On the moving platform of a picking robot stands a small servo that needs protection from dust and splashes.

Datum: the servo's axis, at the platform's flat top.

- Servo: its corners and screw heads reach 53 mm across, and its top is 97 mm up.
- Its cable plug, 15 mm across, screws on radially, 65 mm up, onto a 12 mm socket that ends 27 mm from the axis. It must come off without removing the cover.
- Platform: a 76 mm well around the servo, with a flat rim out to 84 mm to seal on. Three M4 screws come up from below on a 70 mm circle.
- A bulkhead union, M12 × 1, must be held beside the servo. Its hose drops straight past the platform, between two lobes, each 50 mm wide, at -40° and 80° from the plug.
- It rides along at 40 m/s², so keep it light.
- IP54. 100 a year.

The cover's skirt is wider inside than its mouth, and its cap wider than its neck, and it also carries a side port and a lug. A mould for that would need slides and a collapsing core. For 100 a year it is sintered from PA12 powder, which leaves the shape free, and then painted.

The wall is 2.5 mm, and thickens down the skirt to 4.6 mm at the floor. The 64 mm neck clears the end of the servo's socket by 1.8 mm, and the top is 114 mm up. Below, the skirt widens to 108 mm over a 5 mm floor, whose 56 mm mouth passes over the servo. A groove in the floor's underside, 77 to 82.4 mm across, puts an O-ring on the platform's rim. Three bosses hold heat-set inserts, since threads cut in nylon would wear.

The plug passes through a 15.6 mm port with its own O-ring groove, so it seals and still comes off from outside. The union sits in a lug 74 mm out, at 26° from the plug, near the middle of the gap between the lobes.

CAD program (CadQuery, mm):

```python
"""Hood. Covers the platform's servo, whose plug goes in from outside through an O-ring; a lug holds the hose's union."""

from math import cos, radians, sin
import cadquery as cq

MOUNT_ANGLES, YAW = (-30, 90, 210), 10  # together they give the directions of the platform's three lobes
ARM_ANGLES = [a + YAW for a in MOUNT_ANGLES]  # the lobes, seen from above; the plug lies at 140
COVER_WALL = 2.5
PLATFORM_HALF = 28
WELL_FLOOR = -20
PLATFORM_CIRCLE = 70
HOOD_SCREW_ANGLES = [a + 30 for a in ARM_ANGLES]
WRIST_REDUCER_LENGTH = 67
WRIST_TURN = ARM_ANGLES[1] + 40
WRIST_SOCKET_AT = 46
WRIST_PLUG = 15
HOOD_SKIRT, HOOD_NECK, HOOD_CAP, HOOD_HEIGHT, HOOD_NECK_FROM, HOOD_CAP_FROM, HOOD_FLOOR = 108, 64, 80, 114, 54, 80, 5
HOOD_MOUTH = 56
HOOD_RING = 77
HOOD_PORT_FACE = 36
HOOD_PORT_LENGTH = 7
RING_GROOVE = 2.7
RING_GROOVE_DEPTH = 1.5
HOSE_LUG_ANGLE, HOSE_LUG_AT, HOSE_LUG = ARM_ANGLES[1] + 66, 74, 22


def polar(radius, angle):
    return radius * cos(radians(angle)), radius * sin(radians(angle))


def circle_of(diameter, angles):
    return [polar(diameter / 2, a) for a in angles]


def outline(points):
    """A polygon; a third number rounds its corner."""
    corners = [p[:2] for p in points]
    flat = cq.Sketch().polygon(corners + corners[:1])
    for x, y, radius in (p for p in points if len(p) == 3):
        flat = flat.reset().vertices(cq.selectors.NearestToPointSelector((x, y, 0))).fillet(radius)
    return flat.reset()


def half_section(points):
    """Radii and heights, to revolve about z."""
    return cq.Workplane("XZ").placeSketch(outline(points))


HOOD_SCREWS = circle_of(PLATFORM_CIRCLE, HOOD_SCREW_ANGLES)


def hood_profile(inset=0):
    cap, neck = HOOD_CAP / 2 - inset, HOOD_NECK / 2 - inset
    skirt = [(HOOD_SKIRT / 2 - 2 * inset, HOOD_FLOOR), (neck, HOOD_NECK_FROM - inset / 4, 30 + inset)]
    foot = [(0, 0), (HOOD_MOUTH / 2, 0), (HOOD_MOUTH / 2, HOOD_FLOOR)] if inset else [(0, 0), (HOOD_SKIRT / 2, 0)]
    return foot + skirt + [(neck, HOOD_CAP_FROM - 4 + inset / 2), (cap, HOOD_CAP_FROM + 4 + inset / 2, 8 - inset), (cap, HOOD_HEIGHT - inset, 8 - inset), (0, HOOD_HEIGHT - inset)]


HOOD_PORT_Z = WELL_FLOOR + WRIST_REDUCER_LENGTH + WRIST_SOCKET_AT - PLATFORM_HALF
HOOD_PORT = cq.Plane(
    origin=(*polar(HOOD_PORT_FACE, WRIST_TURN), HOOD_PORT_Z),
    xDir=(0, 0, -1),
    normal=(*polar(1, WRIST_TURN), 0),
)

hood = half_section(hood_profile()).revolve(360, (0, 0, 0), (0, 1, 0))
port = cq.Workplane(HOOD_PORT).circle(WRIST_PLUG / 2 + 4.5).extrude(-2 * HOOD_PORT_LENGTH)
lug = (
    cq.Workplane("XY")
    .pushPoints([polar(HOSE_LUG_AT / 2, HOSE_LUG_ANGLE)])
    .slot2D(HOSE_LUG_AT + HOSE_LUG, HOSE_LUG, HOSE_LUG_ANGLE)
    .extrude(HOOD_FLOOR)
)
cavity = half_section(hood_profile(COVER_WALL)).revolve(360, (0, 0, 0), (0, 1, 0))
hood = hood.union(port).union(lug).cut(cavity)

bosses = cq.Workplane("XY", origin=(0, 0, HOOD_FLOOR - 1)).pushPoints(HOOD_SCREWS).circle(5.5).extrude(9)
inserts = cq.Workplane("XY").pushPoints(HOOD_SCREWS).circle(5 / 2).extrude(11)  # heat-set inserts
hood = hood.union(bosses).cut(inserts)

ring = cq.Workplane("XY").circle(HOOD_RING / 2 + RING_GROOVE).circle(HOOD_RING / 2).extrude(RING_GROOVE_DEPTH)
hood = hood.cut(ring)

plug = cq.Workplane(HOOD_PORT).circle((WRIST_PLUG + 0.6) / 2).extrude(-2 * HOOD_PORT_LENGTH)
plug_ring = (
    cq.Workplane(HOOD_PORT)
    .workplane(offset=(RING_GROOVE - HOOD_PORT_LENGTH) / 2)
    .circle((WRIST_PLUG + 2 * RING_GROOVE_DEPTH + 0.3) / 2)
    .extrude(-RING_GROOVE)
)
hose = cq.Workplane("XY").pushPoints([polar(HOSE_LUG_AT, HOSE_LUG_ANGLE)]).circle(12.4 / 2).extrude(HOOD_FLOOR)

result = hood.cut(plug).cut(plug_ring).cut(hose)
```
